A sheet laminating machine stands on two hollow steel base rails, 40 mm wide and 90 mm high with 3 mm walls, whose tops are 138 mm above the floor. Short arms welded to the rails' outer faces carry the machine's supports. Design one arm for all places.

- Four arms take an M20 × 200 levelling screw with a 10 mm lock nut on top. On one side of the machine the screw's axis is 88 mm from the rail's face, on the other 22 mm.
- Two arms rest on a welded foot of 20 mm plate instead, whose middle is 90 mm from the rail's face.
- The cabinet floor's underside is 155.8 mm above the ground, and the lock nut must fit below it.
- Over the rail, the cabinet's lip is cut away 56 mm wide for the arm's weld. The cabinet's front is 142 mm from the rail.
- Worst load: 8 kN upward at one screw, when it alone carries one long side of the loaded machine.
- 720 a year.

The arm is a plain cantilever, so I saw it from S235 flat bar, which welds readily to the rail. It is 40 mm wide, 30 mm high and 110 mm long.

The worst case is the screw 88 mm out: 8,000 N × 88 mm = 704 N m. The root section has 40 × 30² / 6 = 6,000 mm³, which gives 117 MPa even without a gusset, about half of the yield stress.

The rail's wall is weaker than the arm. Over the arm's 30 mm height, 704 N m becomes a pull of 23 kN on a 3 mm wall, which yields at about 300 N m, or 3.4 kN at the screw. So I ask the rail's designer for a gusset under the arm with its screw 88 mm out: 10 mm S235 plate, 60 × 60 mm, both points cut back to 10 mm, welded under the arm's middle and down to the rail's lower edge. Over the rail's 90 mm height the pull falls to 8 kN, and it enters beside the rail's bottom wall. Spread over the plate and a 4 mm weld on each side, 18 mm in all, it puts about 150 MPa into that 3 mm wall, which yields at 235. The gusset ends 18 mm short of the screw.

With the screw 22 mm out, the wall bears only 176 N m and needs none. A gusset would also stand in that screw's way, so it is a piece of its own and the arm stays the same everywhere. The two arms with feet share one long side: 4,000 N × 90 mm = 360 N m each, so I ask for the same gusset there, three a machine in all. Those two arms are welded on with the empty hole 22 mm from the rail. The gusset's weld skips the hole and keeps 40 of its 60 mm, which is ample for a pull of 4 kN.

One tapped M20 hole lies 22 mm from one end. Welded on by the far end, the arm puts the screw 88 mm out; welded on by the near end, 22 mm. So one part serves both sides. The 30 mm height also gives the thread one and a half diameters of length.

With its top flush with the rail at 138 mm, the arm leaves 17.8 mm under the cabinet floor for the 10 mm nut. On the two arms with feet the hole stays empty, which is cheaper than keeping a second part.

CAD program (build123d, mm):

```python
"""Outrigger. The origin is the middle of its top face, which lies 138 above the floor; y runs along the arm."""

from build123d import *

X, Y, Z = Vector(1, 0, 0), Vector(0, 1, 0), Vector(0, 0, 1)
CUT = Mode.SUBTRACT
OUTRIGGER = (40, 110, 30)
JACK_FROM_END = 22


def on(at, way=Z, x=None):
    """A place at a point, with its own z along way."""
    way = Vector(way)
    return Location(Plane(at, x or (Y if abs(way.X) > 0.01 else X), way))


def rods(d, starts, way, length, mode=Mode.ADD):
    with Locations(*[on(start, way) for start in starts]):
        Cylinder(d / 2, length, align=(Align.CENTER, Align.CENTER, Align.MIN), mode=mode)


def holes(d, mouths, way, depth):
    rods(d, mouths, way, depth, CUT)


width, reach, high = OUTRIGGER
with BuildPart() as arm:
    Box(width, reach, high, align=(Align.CENTER, Align.CENTER, Align.MAX))  # flat underneath, for the gusset that three of the six get on the rail
    holes(20, [(0, JACK_FROM_END - reach / 2, 0)], -Z, high)

result = arm.part
```
